- Pressure body of a prosthetic knee's damper: 150 bar, oil, both directions.
- Datum: lower pivot; z along the rod, x forward.
- Base cap: face at z = 8.5, 28 mm pilot, four M3 on a 25 mm square.
- Compensator piston: 28 mm, rises to z = 29.
- Sleeve: 27 mm outside, 22 mm bore, z = 41.5 to 115. The gap round it leads to the upper chamber.
- Gland: M30 × 1 from z = 115, 30.4 mm seal bore, mouth at z = 125.
- Two rotary valve spools, 8 mm, at x = -26, y = ±8, feet at z = 32.5: one empties the lower chamber, one the upper. Each chamber refills past a 4 mm ball.
- Servo unit stands on a face at z = 56.5, M2.5 screws; a 2 mm stop pin lies 6.3 mm behind each spool.
- Oil thermistor: 2.4 mm thick, 4 mm long, glued into the block's back at y = 11.5, z = 52.5.
- Light; 34 mm wide. 5,000 a year.

Separate valve housings would need seals and pipes at 150 bar, so barrel and valve block are one piece of 7075-T6. An extruded section already has the round front, the square back and two ears for the front base screws. It is sawn to length, turned and bored from both ends, and cross-drilled in a jig.

The block reaches 36 mm behind the axis and ends at z = 56.5. Above it only the barrel is left, waisted to 31 mm. That leaves 2 mm of wall and 15 × 13.5 / 2 = 101 MPa. At the gland's end the wall is 1.6 mm and sees 142 MPa, still far below yield at about 500. A 4 mm floor parts the pressure chamber from the compensator.

All passages are straight drillings from outside. Five that see pressure or serve for filling end in M6 threads for sealed screws; two low-pressure galleries take M5 plugs.

CAD program (FreeCAD, mm):

```python
"""Cylinder."""

import math
import FreeCAD as App
import Part
from FreeCAD import Vector


class Drilling:
    def __init__(self, at, along, d, depth, tap=0, tap_depth=0, sink=0):
        self.at, self.along = Vector(*at), Vector(*along)
        self.d, self.depth = d, depth
        self.tap, self.tap_depth = tap, tap_depth
        self.sink = sink


UP = (0, 0, 1)
DOWN = (0, 0, -1)
FORE = (1, 0, 0)
RIGHT = (0, -1, 0)
SIDES = (1, -1)
DRILL_POINT = 118
BORE = 22
CYLINDER_D, BARREL_D, CYLINDER_FOOT, CYLINDER_TOP = 34, 33.6, 8.5, 125
BARREL_WAIST, WAIST_FOOT, WAIST_TOP = 31, 58.5, 112
END_THREAD = 30
END_SEAL = 30.4
END_SEAL_L = 4.2
END_L = 10
END_RELIEF = 1.5
COMPENSATOR_BORE, COMPENSATOR_STOP, OIL_ROOM_D, OIL_ROOM_TOP, CHAMBER_FLOOR = 28, 29, 24, 31, 35
SLEEVE_D = 27
SLEEVE_FOOT = 41.5
SLEEVE_TOP = CYLINDER_TOP - END_L
BASE_D = 46
BASE_PITCH = 25
BASE_EAR = 3.3
BASE_SCREWS = [(i * BASE_PITCH / 2, j * BASE_PITCH / 2) for i in SIDES for j in SIDES]
BLOCK_BACK, BLOCK_FOOT, BLOCK_TOP, BLOCK_CORNER = -36, 22.5, 56.5, 3
GALLERY_Z, RISER_X, GALLERY_D, PASSAGE_D = 28.5, -18.5, 4.2, 3.6
PORTS = [(1, 38.5), (-1, 46)]  # side and height: flexion from the lower chamber, extension from the gap round the sleeve
SPOOL_X = -26
SPOOL_Y = 8
SPOOL_D = 8
SPOOL_FOOT = 32.5
STOP_PIN_D = 2
STOP_PIN_R = 6.3
STOP_PIN_FOOT = 52.3
CHECK_D = 5
CHECK_DEPTH = 12
CHECK_SEAT = 3
HOLDER_SCREW_X = -32.5
SEALED_HOLES = [*[Drilling((RISER_X, s * CYLINDER_D / 2, z), (0, -s, 0), CHECK_D, CHECK_DEPTH, 6, 6.1) for s, z in PORTS],  # check valves
                *[Drilling((BLOCK_BACK, s * SPOOL_Y, z), FORE, 5, 16, 6, 6.1) for s, z in PORTS],  # ports, across the spools' bores
                Drilling((BLOCK_BACK, 0, GALLERY_Z), FORE, 5, 8, 6, 6.1)]  # the filling port
GALLERIES = [Drilling((SPOOL_X, CYLINDER_D / 2, GALLERY_Z), RIGHT, GALLERY_D, 27, 5, 5.2),  # joins the feet of both valves, at the compensator's pressure
             Drilling((RISER_X, 0, CYLINDER_FOOT), UP, GALLERY_D, 39.5, 5, 6)]  # up to the check valves
PROBE_HOLE = Drilling((BLOCK_BACK, 11.5, 52.5), FORE, 2.5, 4)  # for the oil's thermistor
CYLINDER_HOLES = [*SEALED_HOLES, *GALLERIES, PROBE_HOLE,
                  Drilling((BLOCK_BACK, 0, GALLERY_Z), FORE, GALLERY_D, 25),  # on to the compensator
                  *[Drilling((BLOCK_BACK, s * SPOOL_Y, z), FORE, PASSAGE_D, 32) for s, z in PORTS],  # on to the chambers
                  *[Drilling((RISER_X, s * CYLINDER_D / 2, z), (0, -s, 0), CHECK_SEAT, CYLINDER_D / 2 - 0.5) for s, z in PORTS],
                  *[Drilling((SPOOL_X, s * SPOOL_Y, BLOCK_TOP), DOWN, SPOOL_D, BLOCK_TOP - SPOOL_FOOT + 2.5, sink=9) for s in SIDES],
                  *[Drilling((SPOOL_X - STOP_PIN_R, s * SPOOL_Y, BLOCK_TOP), DOWN, STOP_PIN_D, BLOCK_TOP - STOP_PIN_FOOT) for s in SIDES],
                  *[Drilling((x, y, CYLINDER_FOOT), UP, 2.5, 10.5, 3, 9) for x, y in BASE_SCREWS],
                  *[Drilling((x, 0, BLOCK_TOP), DOWN, 2.05, 7.5, 2.5, 6) for x in (HOLDER_SCREW_X, SPOOL_X)]]


def half_section(*corners):
    """Half the section of a round piece about z, from corners (diameter, height) or (diameter, height, chamfer)."""
    points, outline = [Vector(c[0] / 2, 0, c[1]) for c in corners], []
    for k, (corner, point) in enumerate(zip(corners, points)):
        neighbours = (points[k - 1], points[(k + 1) % len(points)])
        outline += [point + (n - point).normalize() * corner[2] for n in neighbours] if len(corner) > 2 else [point]
    return Part.Face(Part.makePolygon(outline + [outline[0]]))


def turned(*corners):
    """The round piece about z with this half section."""
    piece = half_section(*corners).revolve(Vector(0, 0, 0), Vector(0, 0, 1), 360)
    if piece.Volume < 0:
        piece.reverse()
    return piece


def drills(holes):
    """What drill, countersink and tap take out."""
    cutters = []
    for hole in holes:
        mouth = hole.tap or hole.d
        corners = [(hole.sink, -0.5), (hole.sink, 0), (mouth, (hole.sink - mouth) / 2)] if hole.sink else [(mouth, -0.5)]
        if hole.tap:
            corners += [(hole.tap, hole.tap_depth), (hole.d, hole.tap_depth)]
        cutter = turned((0, -0.5), *corners, (hole.d, hole.depth), (0, hole.depth + point_length(hole.d)))
        across = Vector(hole.along.z, 0, hole.along.x + hole.along.y)
        cutter.Placement = App.Placement(hole.at, App.Rotation(across, hole.along.cross(across), hole.along, "ZXY"))
        cutters.append(cutter)
    return cutters


def point_length(d):
    return d / 2 / math.tan(math.radians(DRILL_POINT / 2))


def arc(start, middle, end):
    return Part.Arc(start, middle, end).toShape()


def cylinder_section():
    r, ear_fillet = CYLINDER_D / 2, 1.5
    bottom, top = Vector(0, -r, 0), Vector(0, r, 0)
    edges, start = [], bottom

    # ears, with fillets where they meet the cylinder
    reach, gap = r + ear_fillet, BASE_EAR + ear_fillet
    for x, y in reversed(BASE_SCREWS[:2]):
        ear = Vector(x, y, 0)
        turn = math.degrees(math.acos((ear.Length ** 2 + reach ** 2 - gap ** 2) / (2 * ear.Length * reach)))
        fillets = []
        for angle in (-turn, turn):
            centre = App.Rotation(Vector(0, 0, 1), angle).multVec(ear) * (reach / ear.Length)
            on_cylinder = centre * (r / reach)
            on_ear = centre + (ear - centre) * (ear_fillet / gap)
            middle = centre + (on_cylinder + on_ear - centre * 2).normalize() * ear_fillet
            fillets.append((on_cylinder, middle, on_ear))
        first, last = fillets
        edges += [arc(start, (start + first[0]).normalize() * r, first[0]),
                  arc(first[0], first[1], first[2]),
                  arc(first[2], ear * (1 + BASE_EAR / ear.Length), last[2]),
                  arc(last[2], last[1], last[0])]
        start = last[0]
    edges.append(arc(start, (start + top).normalize() * r, top))

    # block
    inset = BLOCK_CORNER * (1 - math.sqrt(0.5))
    left_side, left_back = Vector(BLOCK_BACK + BLOCK_CORNER, r, 0), Vector(BLOCK_BACK, r - BLOCK_CORNER, 0)
    right_side, right_back = Vector(BLOCK_BACK + BLOCK_CORNER, -r, 0), Vector(BLOCK_BACK, BLOCK_CORNER - r, 0)
    edges += [Part.makeLine(top, left_side),
              arc(left_side, Vector(BLOCK_BACK + inset, r - inset, 0), left_back),
              Part.makeLine(left_back, right_back),
              arc(right_back, Vector(BLOCK_BACK + inset, inset - r, 0), right_side),
              Part.makeLine(right_side, bottom)]
    return Part.Face(Part.Wire(edges))


thread_top, run_out = CYLINDER_TOP - END_SEAL_L, SLEEVE_TOP - END_RELIEF
cylinder = cylinder_section().translated(Vector(0, 0, CYLINDER_FOOT)).extrude(Vector(0, 0, BLOCK_TOP - CYLINDER_FOOT))
cylinder = cylinder.cut(turned((BASE_D, CYLINDER_FOOT), (2 * BASE_D, CYLINDER_FOOT), (2 * BASE_D, BLOCK_FOOT), (BASE_D, BLOCK_FOOT)))
cylinder = cylinder.fuse(turned((0, BLOCK_TOP), (BARREL_D, BLOCK_TOP), (BARREL_D, WAIST_FOOT), (BARREL_WAIST, WAIST_FOOT + 3),
                                (BARREL_WAIST, WAIST_TOP - 3), (BARREL_D, WAIST_TOP), (BARREL_D, CYLINDER_TOP), (0, CYLINDER_TOP))).removeSplitter()
cylinder = cylinder.cut(turned((0, CYLINDER_TOP), (END_SEAL + 0.6, CYLINDER_TOP), (END_SEAL, CYLINDER_TOP - 0.6), (END_SEAL, thread_top), (END_THREAD, thread_top),
                               (END_THREAD, SLEEVE_TOP), (END_SEAL, SLEEVE_TOP), (END_SEAL, run_out), (SLEEVE_D, run_out, 0.3), (SLEEVE_D, SLEEVE_FOOT),
                               (BORE, SLEEVE_FOOT), (BORE, CHAMBER_FLOOR), (0, CHAMBER_FLOOR)))
cylinder = cylinder.cut(turned((0, CYLINDER_FOOT), (COMPENSATOR_BORE + 0.6, CYLINDER_FOOT), (COMPENSATOR_BORE, CYLINDER_FOOT + 0.5), (COMPENSATOR_BORE, COMPENSATOR_STOP),
                               (OIL_ROOM_D, COMPENSATOR_STOP), (OIL_ROOM_D, OIL_ROOM_TOP), (0, OIL_ROOM_TOP)))
for cutter in drills(CYLINDER_HOLES):
    cylinder = cylinder.cut(cutter)

result = cylinder.removeSplitter()
Part.show(result)
```
